This wall closes the right end of a charcoal firebox and carries a work shelf outside. Datum: the plane of the legs' outer faces, at rim height, mid-depth. The legs take M5 screws 240 mm in front and behind, 192 and 215 mm down; their tops are 178 mm down. Laps of the front and back walls lie inside, reaching to 230 mm from mid-depth. M6 bolts through laps and shelf brackets sit 242 mm in front and behind, 32 and 84 mm down, with one more at the rear, 155 mm down. A 4 mm wire pivots 110 mm behind and 7.5 mm down. The shut lid's side stands 10 mm outboard, and the shelf starts at 36 mm. One bracket may bring up to 35 Nm. It is used outdoors, 20,000 a year.

Fire inside and rain outside call for a bare metal that resists both, so I use 430 stainless, 1 mm thick, blanked, pierced, folded and brushed.

The wall is 230 mm high and overlaps the legs by 52 mm, enough for both rows of screws. It is 512 mm long, which covers 26 mm of each corner lap and leaves 14 mm from the bracket bolts to the edge. At a bracket, 35 Nm over bolts 52 mm apart pulls with about 670 N. The bolts pass through wall and lap together, so the thin sheet is doubled there.

At the top the sheet turns outward for 32 mm and down for 14 mm. This rim runs 22 mm past the lid's side, stops 4 mm short of the shelf, stiffens the edge and leaves no raw edge on top. The wire turns in a 4.5 mm hole.

The part in CadQuery (millimetres):

```python
"""Right firebox end."""

import cadquery as cq

SIDES = (-1, 1)
SHEET = 1.0
M5_HOLE = 5.5
M6_HOLE = 6.6
HALF_W = 390
HALF_D = 260
LEG = 40
LEG_Y = HALF_D - LEG / 2
BOX_SCREWS = (715, 738)
RIM = 930
RIM_X = 422
END_Y = 256
END_FOOT = 700
STAY_AT = (110, 922.5)
STAY_D = 4
BRACKET_BOLT_Y, BRACKET_BOLTS, BACK_BOLT = 242, (846, 898), 775


def holes(body, points, d):
    """Holes through the upright sheet, at (y, z) points."""
    return body.copyWorkplane(cq.Workplane("YZ")).pushPoints(points).circle(d / 2).cutBlind(SHEET)


def pairs(half, levels):
    return [(s * half, level) for s in SIDES for level in levels]


width = RIM_X - HALF_W
foot = END_FOOT - RIM

# Folded sheet: the upright end, the rim and its turned-down lip
end = (
    cq.Workplane("XZ")
    .polyline([
        (0, foot), (0, 0), (width, 0), (width, -14),
        (width - SHEET, -14), (width - SHEET, -SHEET), (SHEET, -SHEET), (SHEET, foot),
    ])
    .close()
    .extrude(END_Y, both=True)
)

# Inside, then outside of the two bends
inside = cq.selectors.BoxSelector(
    (SHEET / 2, -END_Y, -1.5 * SHEET), (width - SHEET / 2, END_Y, -SHEET / 2)
)
end = end.edges("|Y").edges(inside).fillet(SHEET)
end = end.faces(">Z").edges("|Y").fillet(2 * SHEET)

end = holes(end, pairs(LEG_Y, [z - RIM for z in BOX_SCREWS]), M5_HOLE)
end = holes(end, pairs(BRACKET_BOLT_Y, [z - RIM for z in BRACKET_BOLTS]) + [(BRACKET_BOLT_Y, BACK_BOLT - RIM)], M6_HOLE)
end = holes(end, [(STAY_AT[0], STAY_AT[1] - RIM)], STAY_D + 0.5)

result = end
```
